A robot's turret may turn a little past half a turn either way before a swinging arm halts it. Design the seat in which that arm pivots and against which it comes to rest.

Take the middle of the seat's footprint as datum, x towards the robot's axis. The seat stands on a milled iron pad, 86 mm in x by 160 mm, on a plate 75 mm thick that is open from below. The arm is 25 mm thick with its underside 34.5 mm above the pad. It turns on a 25 mm shoulder screw, 60 mm long under its head, at x = -10 mm; the screw's M20 thread enters the plate. The arm's hub has 24 mm radius. At each end of its swing the flank to be supported lies at 24.1° to x.

The turret then presses 34 kN square on the opposite flank, 85 mm along it from the pivot. The turret's underside passes 87 mm above the pad, and its striker needs x beyond 60 mm. 400 a year.

The arm has to land flat on a jaw at either end, and the force must reach the pedestal without shifting the seat. I mill it from S355 flat bar, 70 × 144 × 60 mm; one block needs no weld where the blow arrives.

A slot 52 mm wide leaves the floor at 34.5 mm and gives the hub 2 mm each side. Two passes of a 20 mm cutter at 24.1° form the jaws, which are still about 26 mm thick at their thinnest end. The pivot hole is reamed to 25 mm.

Four M16 screws come up from below, so nothing stands in the arm's way. The load acts off-centre and twists the seat with about 2.6 kN m. Two 16 mm dowels, 84 mm apart, back up the friction under the screws: without it the worse one would see 43 kN, or 43,000 / 201 = 215 MPa in shear, which is about the limit of an unhardened ISO 2338 pin. Both are round so that they share the force, and their holes are therefore held to 0.02 mm in position. The block is tumbled and blackened.

The model, in build123d:

```python
"""Stop seat."""

import math
from typing import NamedTuple
from build123d import *

class Eye(NamedTuple):
    """A boss that an outline runs round. Plain corners of an outline are (x, y, corner radius)."""
    x: float
    y: float
    r: float


STOCK = 4
THREAD_PITCH = {3: 0.5, 4: 0.7, 5: 0.8, 6: 1, 8: 1.25, 10: 1.5, 12: 1.75, 16: 2, 20: 2.5, 24: 3}
DOWEL_D, DOWEL_L = 10, 20  # ISO 2338
STOP_SEAT = (70, 144, 60)
STOP_SEAT_X = -375
STOP_SEAT_SCREWS, STOP_SEAT_DOWELS, STOP_DOWEL = (44, 116), [(0, -42), (0, 42)], (16, 40)  # four M16 from below, and ISO 2338
SWING_X, SWING_STOP, SWING_T, SWING_SLOT, SWING_RANGE = -385, [Eye(0, 0, 24), Eye(110, 0, 14)], 25, 52, 29.3
SWING_SCREW = (25, 60)
SWING_PLAY = 0.5
UP = (0, 0, 1)
DOWN = (0, 0, -1)
ON_PLANE = (Align.CENTER, Align.CENTER, Align.MIN)


def side(y):
    return Plane.XZ.offset(-y)


def level(z):
    return Plane.XY.offset(z)


def seat(x, y, z, normal=UP):
    """A face at that point, looking along normal."""
    return Plane((x, y, z), x_dir=(1, 0, 0) if abs(normal[0]) < 1e-9 else (0, 1, 0), z_dir=normal)


def spots(plane, points):
    return [plane.shift_origin(plane.from_local_coords(point)) for point in points]


def grid(length, width):
    return [(sx * length / 2, sy * width / 2) for sx, sy in ((1, 1), (-1, 1), (-1, -1), (1, -1))]


def oblong(length, width, radius, x=0, y=0):
    return [(x + u, y + v, radius) for u, v in grid(length, width)]


def bends(corners, inset=0):
    """An outline, counter-clockwise, as its bends: (start, middle, end, radius); the radius of a hollow bend is negative."""
    count = len(corners)
    centres = [Vector(c[0], c[1]) for c in corners]
    radii = [c.r if isinstance(c, Eye) else 0 for c in corners]
    headings = []
    for k in range(count):
        run = centres[(k + 1) % count] - centres[k]
        headings.append(math.atan2(run.Y, run.X) - math.asin((radii[(k + 1) % count] - radii[k]) / run.length))
    result = []
    for k, corner in enumerate(corners):
        turn = (headings[k] - headings[k - 1]) % math.tau
        centre, radius = centres[k], corner[2]
        if not isinstance(corner, Eye):
            turn -= math.tau * (turn > math.pi)
            radius = max(radius, inset) if turn > 0 else min(-radius, inset)
        outward = [Vector(math.sin(a), -math.cos(a)) for a in (headings[k - 1] + turn * f for f in (0, 0.5, 1))]
        if not isinstance(corner, Eye):
            centre -= outward[1] * (radius / math.cos(turn / 2))
        result.append((*(centre + way * (radius - inset) for way in outward), radius - inset))
    return result


def outline(corners, inset=0):
    """The closed line of straights and arcs through corners and round eyes."""
    if isinstance(corners, Eye):
        return Wire.make_circle(corners.r - inset, Plane((corners.x, corners.y, 0)))
    arcs, edges = bends(corners, inset), []
    for (start, middle, end, radius), following in zip(arcs, arcs[1:] + arcs[:1]):
        if radius:
            edges.append(Edge.make_three_point_arc(start, middle, end))
        edges.append(Edge.make_line(end, following[0]))
    return Wire(edges)


def prism(corners, start, end, on=side, inset=0):
    """An outline extruded from one plane to another."""
    return Solid.extrude(on(start) * Face(outline(corners, inset)), on(end).origin - on(start).origin)


def half_section(profile):
    """The (radius, height) points of a turned profile; a third figure cuts that corner off, by a chamfer or, if negative, by a radius."""
    points = []
    for k, (r, z, *broken) in enumerate(profile):
        here = Vector(r, z)
        ways = [(Vector(*other[:2]) - here).normalized() for other in (profile[k - 1], profile[(k + 1) % len(profile)])] if broken else []
        points += [tuple(here + way * abs(broken[0]))[:2] for way in ways] or [(r, z)]
    return points


def rounded_corners(profile):
    return [point for point in profile if len(point) == 3 and point[2] < 0]


def section(profile):
    rounded = rounded_corners(profile)
    face = Face(Wire.make_polygon(half_section([point[:2] if point in rounded else point for point in profile])))
    for r, z, size in rounded:
        face = face.fillet_2d(-size, [face.vertices().sort_by_distance((r, z))[0]])
    return Plane.XZ * face


def turned(profile, at=Plane.XY):
    return at * Solid.revolve(section(profile), 360, Axis.Z)


class Flat(NamedTuple):
    """An oblong face: all that stands up to rise above it is milled off with a cutter of that diameter."""
    at: Plane
    length: float
    width: float
    cutter: float = 20
    rise: float = STOCK

    def solids(self):
        return [prism(oblong(self.length, self.width, self.cutter / 2), 0, self.rise + 1, self.at.offset)]


class Track(NamedTuple):
    """One straight pass of a cutter through a face: an end mill, or a pointed one with that angle."""
    at: Plane
    start: tuple
    end: tuple
    cutter: float
    depth: float
    point: float = 0

    def solids(self):
        if not self.point:
            return [prism([Eye(*end, self.cutter / 2) for end in (self.start, self.end)], -self.depth, 1, self.at.offset)]
        start, run = Vector(self.start), Vector(self.end) - Vector(self.start)
        half = run.normalized().cross(Vector(UP)) * self.depth * math.tan(math.radians(self.point / 2))
        return [self.at * Solid.extrude(Face(Wire.make_polygon([start - half, start + half, start - Vector(0, 0, self.depth)])), run)]


class Holes(NamedTuple):
    """Drilled holes: tapped over the length thread, reamed, or with a counterbore (diameter, depth) or a countersink (diameter,)."""
    at: list
    d: float
    depth: float
    thread: float = 0
    reamed: bool = False
    sink: tuple = ()
    fine: float = 0
    point: float = 140

    @property
    def pitch(self):
        return self.fine or THREAD_PITCH[self.d]

    @property
    def drill(self):
        return round(self.d - self.pitch + 0.01, 1) if self.thread else self.d - 0.15 * self.reamed

    def solids(self):
        r, pilot = self.d / 2, self.drill / 2
        wall = [(0, -self.depth - pilot / math.tan(math.radians(self.point / 2))), (pilot, -self.depth)]
        wall += [(pilot, -self.thread), (r, -self.thread)] if self.thread else [(r, -self.depth)] * self.reamed
        if len(self.sink) == 2:
            wall += [(r, -self.sink[1]), (self.sink[0] / 2, -self.sink[1]), (self.sink[0] / 2, 0)]
        else:
            wall += [(r, r - self.sink[0] / 2), (self.sink[0] / 2, 0)] if self.sink else [(r, 0)]
        hole = turned([*wall, (0, 0)])
        return [at * hole for at in self.at]


def tapped(at, size, thread, fine=0):
    return Holes(at, size, thread + 3 * (fine or THREAD_PITCH[size]), thread, fine=fine)


def dowel_holes(at, diameter=DOWEL_D, length=DOWEL_L, point=140):
    return Holes(at, diameter, length / 2 + 2, reamed=True, point=point)


def cuts(features):
    return [solid for feature in features for solid in feature.solids()]


UNDERSIDE = seat(0, 0, 0, DOWN)
SWING_FLOOR = STOP_SEAT[2] - SWING_T - SWING_PLAY


def stop_jaw(way):
    """The cut that leaves a jaw along the swing stop's flank, at that end of its swing."""
    (_, _, hub), (length, _, tip), cutter = *SWING_STOP, 20
    flank = SWING_RANGE - math.degrees(math.asin((hub - tip) / length))
    line = [tuple(Vector(x, way * (hub - cutter / 2)).rotate(Axis.Z, way * flank))[:2] for x in (STOP_SEAT[0], 0)]
    return Track(seat(SWING_X - STOP_SEAT_X, 0, STOP_SEAT[2]), *line, cutter, STOP_SEAT[2] - SWING_FLOOR)


STOP_SEAT_CUTS = [tapped(spots(UNDERSIDE, grid(*STOP_SEAT_SCREWS)), 16, 28), dowel_holes(spots(UNDERSIDE, STOP_SEAT_DOWELS), *STOP_DOWEL),
                  Holes([seat(SWING_X - STOP_SEAT_X, 0, 0, DOWN)], SWING_SCREW[0], SWING_FLOOR + 2, reamed=True),
                  Flat(level(SWING_FLOOR), STOP_SEAT[0] + 44, SWING_SLOT, rise=STOP_SEAT[2] - SWING_FLOOR), stop_jaw(1), stop_jaw(-1)]


def run(start, length, end, *points, cover=None):
    via = [start, length, *points, end]
    return {"via": via, "cover": cover} if cover else via


with BuildPart() as block:
    Box(*STOP_SEAT, align=ON_PLANE)
    add(cuts(STOP_SEAT_CUTS), mode=Mode.SUBTRACT)

result = block.part
```
